A removable lid closes the hull of an amphibious vehicle, and the joint must survive immersion under 1 m of water. The flange is a flat ring, 320 by 943 mm outside and 22 mm wide, with 10 mm inside corners. The lid is only 3 mm thick. From the ring's centre, 24 screws stand in the middle of its width: ten along each long side at x = ±149 mm, evenly spaced over 921 mm, and two more at x = ±49.7 mm at each end. Round every screw a steel ring, 8 mm across and 3.5 mm high, sets the gap between flange and lid. The rings should stay in place while the lid is lowered. The lid is opened for service. One seal a vehicle makes 50 a year.

A thin lid bends between screws about 100 mm apart, so the seal must be soft and follow the gap. Closed-cell EPDM sponge does this and takes up no water. It is 5 mm thick and is squeezed to the 3.5 mm that the steel rings allow, which is 30%. The rings, not the tightening torque, set that squeeze, so the sponge isn't crushed at the screws.

The gasket follows the full 22 mm width of the flange and is cut in one piece, because a joint in a corner would be the likeliest leak. The laser cuts it from sheet, so 50 a year need no die.

The 24 holes are 7.6 mm, 0.4 mm smaller than the rings. The sponge grips them and keeps them in place until the lid is down.

CAD program (build123d, mm):

```python
"""Lid gasket. Closed-cell EPDM sponge. The spacers, which stick in its holes, set its squeeze at 30%. The gasket's centre lies at x = 0, y = -0.5."""

from build123d import *

SIDES = (1, -1)  # left, right
SHEET = 3
STERN_Y = 474
BODY_X = 163
NOSE_Y = -475
FLANGE_W = 22
GASKET_T = 5
LIMITER_D = 8
SCREW_X, SCREW_Y = BODY_X - SHEET - FLANGE_W / 2, (NOSE_Y + SHEET + FLANGE_W / 2, STERN_Y - SHEET - FLANGE_W / 2)
LID_SCREWS = [(s * SCREW_X, SCREW_Y[0] + k * (SCREW_Y[1] - SCREW_Y[0]) / 9) for s in SIDES for k in range(10)] + [(s * SCREW_X / 3, y) for s in SIDES for y in SCREW_Y]


def hatch_ring(plane, hole):
    length = STERN_Y - NOSE_Y - 2 * SHEET
    with BuildSketch(plane) as shape:
        with Locations((0, (NOSE_Y + STERN_Y) / 2)):
            Rectangle(2 * (BODY_X - SHEET), length)
            RectangleRounded(2 * (BODY_X - SHEET - FLANGE_W), length - 2 * FLANGE_W, 10, mode=Mode.SUBTRACT)
        with Locations(*LID_SCREWS):
            Circle(hole / 2, mode=Mode.SUBTRACT)
    return shape.sketch


with BuildPart() as gasket:
    extrude(hatch_ring(Plane.XY, LIMITER_D - 0.4), GASKET_T)

result = gasket.part
```
